At the right front post of a patio canopy, the ends of a side wall need an upright guide that takes their wind load into the post.

Datum: the post's rear face at paving level. The wall's outer side may not stand out past the post's. A roof ledge passes overhead, its underside 2,572.6 mm up at the lowest.

What it guides, from the bottom: seven planks 21.5 mm thick with a cap on top; a pane 16 mm thick in a rubber gasket, up to 2,034 mm; then four gable planks. Plank ends stop 10 mm from the post and the pane 13 mm. Planks grow 1.4 mm at each end and the pane 4 mm. The cap is to be held from outside at 1,055 mm up, and the gable planks at 2,069, 2,218, 2,367 and 2,516 mm, all 20 mm from the post.

Wind: 0.74 N per millimetre of height, in or out. The post wall is 2.5 mm aluminium. 1,500 a year.

Loose planks and a pane that grows both suit a plain U, open towards the wall. It is extruded in 6063-T6, sawn to 2,572 mm so that it just clears the roof ledge, drilled and slotted in a jig and powder coated.

The section is 28.5 mm wide and 30 mm deep, with 3 mm walls. Inside, 22.5 mm gives the planks 1 mm of play. The legs lap the planks by 20 mm and the pane by 17 mm. If the wind bears on a leg's very edge, 0.74 N/mm x 27 mm / 1.5 mm² = 13 MPa.

Six screws go through the back into the post at 454 mm pitch, so each takes about 0.34 kN sideways. Wind on a leg's edge, 30 mm from the post, also pries at the back, which turns on its corner 13.25 mm from the screws: 0.34 kN x 30 mm / 13.25 mm = 0.77 kN of pull on each. A 4.2 mm tapping screw holds about 1.1 kN in 2 mm of aluminium, so the 2.5 mm post wall is enough. Their heads stand 3.5 mm proud and leave a plank end another 3.5 mm to grow. Five slots in the outer leg pass the screws for the cap and the gable planks. Round 5.2 mm holes would leave a 4.2 mm screw only 0.5 mm each way, 0.9 mm short of the planks' growth. The slots are 5.2 mm high and 7.6 mm long, which leaves 1.7 mm each way. The same slots are asked of the designer of the guide at the planks' other end: with round holes there, 2.3 mm of growth would come to this end. The two outer corners at the post are rounded by 1 mm.

CAD program (CadQuery, mm):

```python
"""Tall side channel."""

from math import ceil, cos, radians, tan
import cadquery as cq

DEPTH = 2960
EDGE_R = 1
CLEAR = 5.2
SLOT_L = 7.6  # lets the planks grow past their screws
SCREW_PITCH, SCREW_END = 500, 150
PLANK = 149
TONGUE = 22
CAP_T = 1.5
CAP_SCREW_Z = 12
CAP = TONGUE + CAP_T
CHANNEL_W, CHANNEL_H, CHANNEL_T = 28.5, 30, 3
PLANK_SCREW_X = 20
SILL_ROWS, REAR_ROWS = 7, 14
SILL, REAR_H = [rows * PLANK + CAP for rows in (SILL_ROWS, REAR_ROWS)]
EAVE = REAR_H + 6.5  # top of the rear posts, which carry the roof's low edge
SEAT = SILL + CAP_T
BLOCK = (100, 14, 4)
PANE_ROOM = 4
SLOPE = 8.9
COS = cos(radians(SLOPE))
TAN = tan(radians(SLOPE))
SHEET_W = 980
LEDGE_T = 4.5
FLOOR = 3
GABLE_Z = SEAT + BLOCK[2] + SHEET_W + PANE_ROOM - TONGUE
GABLE_GAP, GABLE_SCREW_Z = LEDGE_T + 1, 35
GABLE_ROWS = 4
CUT_Z = EAVE + FLOOR - GABLE_GAP / COS
SIDE_FRONT = int(CUT_Z + (DEPTH - CHANNEL_H) * TAN)  # the channel stops under the roof ledge


def spread(start, end, count=None):
    """Even steps from start to end, by default no further apart than the screw pitch."""
    count = count or ceil((end - start) / SCREW_PITCH) + 1
    return [start + (end - start) * i / (count - 1) for i in range(count)]


# Heights above the ground; the channel stands on its head
PLANK_SCREWS = [SILL_ROWS * PLANK + CAP_SCREW_Z]
GABLE_SCREWS = [GABLE_Z + number * PLANK + GABLE_SCREW_Z for number in range(GABLE_ROWS)]


def channel(length):
    """A channel with its screw holes in the web and slots in one flange."""
    part = (
        cq.Workplane("XY")
        .box(CHANNEL_H, CHANNEL_W, length, centered=(False, True, False))
        .edges("|Z and <X")
        .fillet(EDGE_R)
    )
    groove = (
        cq.Workplane("XY", origin=(CHANNEL_T, 0, 0))
        .box(CHANNEL_H - CHANNEL_T, CHANNEL_W - 2 * CHANNEL_T, length, centered=(False, True, False))
    )
    web_holes = (
        cq.Workplane("YZ")
        .pushPoints([(0, z) for z in spread(SCREW_END, length - SCREW_END)])
        .circle(CLEAR / 2)
        .extrude(CHANNEL_T)
    )
    flange_slots = (
        cq.Workplane("XZ", origin=(0, CHANNEL_W / 2, 0))
        .pushPoints([(PLANK_SCREW_X, length - z) for z in PLANK_SCREWS + GABLE_SCREWS])
        .slot2D(SLOT_L, CLEAR)
        .extrude(CHANNEL_T)
    )
    return part.cut(groove).cut(web_holes).cut(flange_slots)


result = channel(SIDE_FRONT)
```
